We need the driven spur wheel for the last axis of a robot's wrist, behind the elbow.
- It sits on the end of a 10 mm shaft with a key 3 wide and 7 long, between a spacer and an end washer.
- Its pinion has 30 teeth of module 1.5 and is 9 wide. The shafts stand 49.5 apart, and the pair slows the motor by 1.2.
- Another wheel of the same size turns separately, 2 mm away along the shaft.
- Dowels, pilots and run-out can use up 0.08 mm of the play between the teeth.
- Peak torque is 2.5 Nm, at up to 2,500 rpm, in grease.
- The shop can't grind teeth.
- Yearly need: 100.

A ratio of 1.2 on a 30-tooth pinion gives 36 teeth, and with them the 49.5 mm centres. The load is small: 2.5 Nm at a pitch radius of 27 mm is 93 N on the teeth. So the wheel is a plain disc, 57 mm across and 9 mm wide, with no hub standing out toward its neighbour.

The steel is 42CrMo4, bought already tempered. Hardening after cutting would warp the teeth, and nobody here could grind them true. The blank is turned, its keyway broached and its 10 mm bore ground. Hobbing comes last and locates on that bore, so the teeth run true to the shaft.

Each tooth is cut 0.05 modules thinner. With a pinion cut likewise, the pair has 0.15 mm of play, and it still turns freely when the 0.08 mm of location error is used up.

The part in CadQuery (millimetres):

```python
"""J6 wheel."""

import math
import cadquery as cq

LEAD_IN = 0.5      # chamfer on shaft ends, spigots and seats
WRIST_WHEEL_TEETH = 36
WRIST_MODULE = 1.5
WRIST_BACKLASH = 0.05      # modules, off each gear's teeth
OUTSIDE, BORE = 57, 10
START, END = -23, -14
KEY = 3
KEY_DEPTH = {2: 1.2, 3: 1.8, 4: 2.5, 5: 3, 6: 3.5}      # DIN 6885, in the shaft


def polar(r, angle):
    return r * math.cos(math.radians(angle)), r * math.sin(math.radians(angle))


def flank(module, teeth, backlash, count):
    """(radius, half angle) up an involute tooth of 20 degrees."""
    pitch, angle = module * teeth / 2, math.radians(20)
    base, root = pitch * math.cos(angle), pitch - 1.25 * module
    half = (math.pi * module / 2 - backlash) / (2 * pitch) + math.tan(angle) - angle
    radii = [base + (pitch + module - base) * k / (count - 1) for k in range(count)]
    points = [(r, math.degrees(half - math.tan(math.acos(base / r)) + math.acos(base / r))) for r in radii]
    return [(root, points[0][1])] + points


def tooth_gaps(module, teeth, backlash, start, end):
    points, step = flank(module, teeth, backlash * module, 3), 360 / teeth
    tip, tip_angle = points[-1]
    left, right = [polar(r, a) for r, a in points], [polar(r, step - a) for r, a in points]
    gap = (
        cq.Workplane("XY", origin=(0, 0, start - 0.5))
        .moveTo(*left[0])
        .lineTo(*left[1])
        .threePointArc(left[2], left[3])
        .lineTo(*polar(tip + 1, tip_angle))
        .lineTo(*polar(tip + 1, step - tip_angle))
        .lineTo(*right[3])
        .threePointArc(right[2], right[1])
        .lineTo(*right[0])
        .close()
        .extrude(end - start + 1)
        .val()
    )
    return cq.Workplane("XY").polarArray(0, 0, 360, teeth).eachpoint(lambda loc: gap.moved(loc))


def keyway_top(width, bore):
    return bore / 2 - KEY_DEPTH[width] + width + 0.2


blank = (
    cq.Workplane("XY", origin=(0, 0, START))
    .circle(OUTSIDE / 2)
    .circle(BORE / 2)
    .extrude(END - START)
    .edges("%CIRCLE")
    .chamfer(LEAD_IN)
)
keyway = cq.Workplane("XY", origin=(0, 0, START)).box(
    keyway_top(KEY, BORE), KEY, END - START, centered=(False, True, False)
)

result = blank.cut(keyway).cut(tooth_gaps(WRIST_MODULE, WRIST_WHEEL_TEETH, WRIST_BACKLASH, START, END))
```
